Please design the lid for the buoyancy pod of an underwater pool cleaner. The pod is an ABS tube, open at both ends, and the same lid closes each.

Measured from the pod's end face: outside diameter 54.8 mm, bore 50.4 mm, narrowing inward by 0.6 degrees a side, with a lead-in that opens it to 51 mm over the last 0.6 mm. Inside lies a loose foam cylinder, 49 mm across, which ends 4.25 mm below the face when centred. It shouldn't rattle.

The joint must stay watertight for good at 3 m depth, which is 0.03 MPa from outside, in chlorinated water and sun. Nobody will open it again. The lid is in plain view, and the head may knock against walls. We need 100,000 a year.

A joint that is never opened and must not leak calls for a weld, so the lid is ABS like the pod, in a UV-stabilised grade because plain ABS turns brittle in the sun, and is welded ultrasonically. A ridge 0.3 mm high with a 90 degree tip runs round the step and melts into the pod's end face.

A spigot 4 mm long, about 0.15 mm clear of the bore all round, centres the lid before welding. It also stops 0.25 mm short of the foam, which keeps that from rattling.

The roof is 2.4 mm thick and domed by 3 mm. Even as a flat plate it would see only 1.24 × 0.03 × 25.2²/2.4² = 4 MPa at 3 m. The outer edge is rounded to 1.5 mm for knocks, and six low swirl ribs dress the face. The lid is moulded between two plates parted at the welding step, so the core forms spigot and ridge together.

The model, in OpenSCAD:

```openscad
// Float cap.

$fn = 180;

DRAFT = 0.6;
SLOPE = tan(DRAFT);
LEAD_IN = 0.6;
WELD_PLAY = 0.1;  // of the spigots that locate welded pieces
DIRECTOR_H = 0.3;  // the ridge that melts in an ultrasonic weld, 90 degrees at its tip
FLOAT_POD_R = 27.8;
FLOAT_POD_L = 76;
POD_WALL = 3;
CAP_T = 2.4;
SPIGOT_L = 4;
SPIGOT_T = 1.6;
CAP_ROUND = 1.5;
CAP_DOME = 0.11;  // its rise, as a share of the cap's radius
SWIRLS = 6;
SWIRL = [[0.42, 8], [0.66, -41], [0.91, -70]];  // share of the cap's radius, angle
DOME_STEPS = 12;
ROUND_STEPS = 12;

pod_r = FLOAT_POD_R;
pod_l = FLOAT_POD_L;
rib_w = 2;

outer = pod_r - pod_l / 2 * SLOPE;
spigot = pod_r - POD_WALL + (pod_l / 2 - SPIGOT_L) * SLOPE - WELD_PLAY;
edge = outer - 0.05;
inner = spigot - SPIGOT_T;
rise = CAP_DOME * outer;
sphere = (edge * edge + rise * rise) / (2 * rise);

function polar(radius, angle) = [radius * cos(angle), radius * sin(angle)];

// Three corners, from the inside out, of a weld's ridge that stands up (1) or hangs down (-1) from a face at z.
function director(radius, z, way) =
    [[radius - DIRECTOR_H, z], [radius, z + way * DIRECTOR_H], [radius + DIRECTOR_H, z]];

function dome(radius) = CAP_T + rise - sphere + sqrt(sphere * sphere - radius * radius);

// The round between the rim and the dome, its centre taken from the dome's centre
dome_centre = [0, dome(0) - sphere];
lean = atan((outer - edge) / CAP_T);
along = [-sin(lean), cos(lean)];
foot = [outer, 0] - dome_centre - polar(CAP_ROUND, lean);
reach = -(foot * along)
    + sqrt(pow(foot * along, 2) - foot * foot + pow(sphere - CAP_ROUND, 2));
round_centre = foot + reach * along;
round_end = atan2(round_centre[1], round_centre[0]);
top_r = sphere * cos(round_end);

module section() {
    under = [for (i = [0 : DOME_STEPS])
        let (x = inner * i / DOME_STEPS) [x, dome(x) - CAP_T]];
    rim = concat(
        [
            [inner + 0.1, -SPIGOT_L],
            [spigot - 0.4, -SPIGOT_L],
            [spigot - 0.05, LEAD_IN - SPIGOT_L],
            [spigot, 0]
        ],
        director(pod_r - POD_WALL / 2 + 0.15, 0, -1),
        [[outer, 0]]
    );
    corner = [for (i = [0 : ROUND_STEPS])
        dome_centre + round_centre
            + polar(CAP_ROUND, lean + (round_end - lean) * i / ROUND_STEPS)];
    top = [for (i = [DOME_STEPS - 1 : -1 : 0])
        let (x = top_r * i / DOME_STEPS) [x, dome(x)]];
    polygon(concat(under, rim, corner, top));
}

// A round bar bent along the arc through three points, with a ball at each end
module rib(a, b, c) {
    u = b - a;
    v = c - a;
    w = cross(u, v);
    centre = a + ((v * v) * cross(w, u) + (u * u) * cross(v, w)) / (2 * (w * w));
    bend_r = norm(a - centre);
    x = (a - centre) / bend_r;
    z = w / norm(w);
    y = cross(z, x);
    sweep = atan2((c - centre) * y, (c - centre) * x);

    multmatrix([
        [x[0], y[0], z[0], centre[0]],
        [x[1], y[1], z[1], centre[1]],
        [x[2], y[2], z[2], centre[2]],
        [0, 0, 0, 1]
    ])
        rotate_extrude(angle = sweep)
            translate([bend_r, 0])
                circle(r = rib_w / 2, $fn = 32);
    for (end = [a, c])
        translate(end)
            sphere(r = rib_w / 2 + 0.05, $fn = 32);
}

swirl = [for (s = SWIRL)
    let (p = polar(s[0] * outer, s[1])) [p[0], p[1], dome(s[0] * outer) - 0.1]];

union() {
    rotate_extrude()
        section();
    for (i = [0 : SWIRLS - 1])
        rotate([0, 0, i * 360 / SWIRLS])
            rib(swirl[0], swirl[1], swirl[2]);
}
```
